The actuator that lifts a chamber's lid pushes off this part, which hangs from two guide rods. Positions are in mm from the lid column's axis, x right and y rearward.

The rods, 20 across with M10 threads in their lower ends, stand at (35, −100) and (110, 20). At (97, −65) the actuator stands in a cup. The cup's 48 barrel goes down through the part, and its 54 shoulder rests on top with up to 2,000 N. It must be free to rise 30, so that the actuator can't pull the lid down. Round the cup stands a spring, 65 outside, under a rim 94 across. An M8 × 1 proximity switch in this part looks up at that rim.

Hose and leads hang from the column and need 50 free round its axis. An electrical box fills the space left of x = 4, as far back as y = −10. Dry cabinet, 25 a year.

A flat plate of 6061, 20 mm thick, is milled from above in one set-up, so the rods' holes and the cup's hole keep their places to each other.

**Strength:** the cup's load lies between rods 141 mm apart, 34 mm beside their line. It bends the plate with 2,000 × 62 × 79 / 141 = 69 N·m. Beside the cup's hole 55 mm of width remain: 69,000 / (55 × 20² / 6) = 19 MPa, which leaves ample strength for the twist of 68 N·m.

**Cup:** the 48.5 mm hole lets the 48 mm barrel slide and leaves a ledge for the 54 mm shoulder.

**Switch:** its thread lies 42 mm from the cup's axis. There it is wholly under the rim, whose radius is 47 mm, and 5.5 mm clear of the spring.

**Outline:** the slanted side stays 56 mm from the column's axis, for hose and leads, and the left edge 13 mm from the electrical box.

The rods' holes are 11 mm for M10. The plate is anodised.

CAD program (build123d, mm):

```python
"""Foot plate. Hangs on the guide rods; the actuator pushes off it."""

from build123d import *

Z = Vector(0, 0, 1)
CUT = Mode.SUBTRACT
CLEAR = {3: 3.4, 4: 4.5, 5: 5.5, 6: 6.6, 8: 9, 10: 11}
GUIDES = [(35, -100), (110, 20)]
ACTUATOR_AT = (97, -65)
FOOT_PLATE_T = 20
FLOAT_SLEEVE_D = 48
LIFT_OFF_AT = (ACTUATOR_AT[0], ACTUATOR_AT[1] + 42)


def seat(origin, axis=Z, x_dir=None):
    """The place whose z runs along axis."""
    return Location(Plane(origin=Vector(origin), x_dir=x_dir, z_dir=axis))


def rod(d, starts, way, length, mode=Mode.ADD):
    with Locations(*[seat(start, way) for start in starts]):
        Cylinder(d / 2, length, align=(Align.CENTER, Align.CENTER, Align.MIN), mode=mode)


def prism(corners, plane, thickness, radius=0, mode=Mode.ADD):
    with BuildSketch(plane) as outline:
        Polygon(*corners, align=None)
        if radius:
            fillet(outline.vertices(), radius)
    extrude(outline.sketch, thickness, dir=plane.z_dir, mode=mode)


def drill(d, mouths, way, depth):
    rod(d, mouths, way, depth, CUT)


with BuildPart() as plate:
    prism([(17, -122), (134, -104), (134, 38), (90, 38), (17, -80)], Plane.XY, FOOT_PLATE_T, 12)
    drill(CLEAR[10], GUIDES, Z, FOOT_PLATE_T)
    drill(FLOAT_SLEEVE_D + 0.5, [ACTUATOR_AT], Z, FOOT_PLATE_T)
    drill(8, [LIFT_OFF_AT], Z, FOOT_PLATE_T)

result = plate.part
```
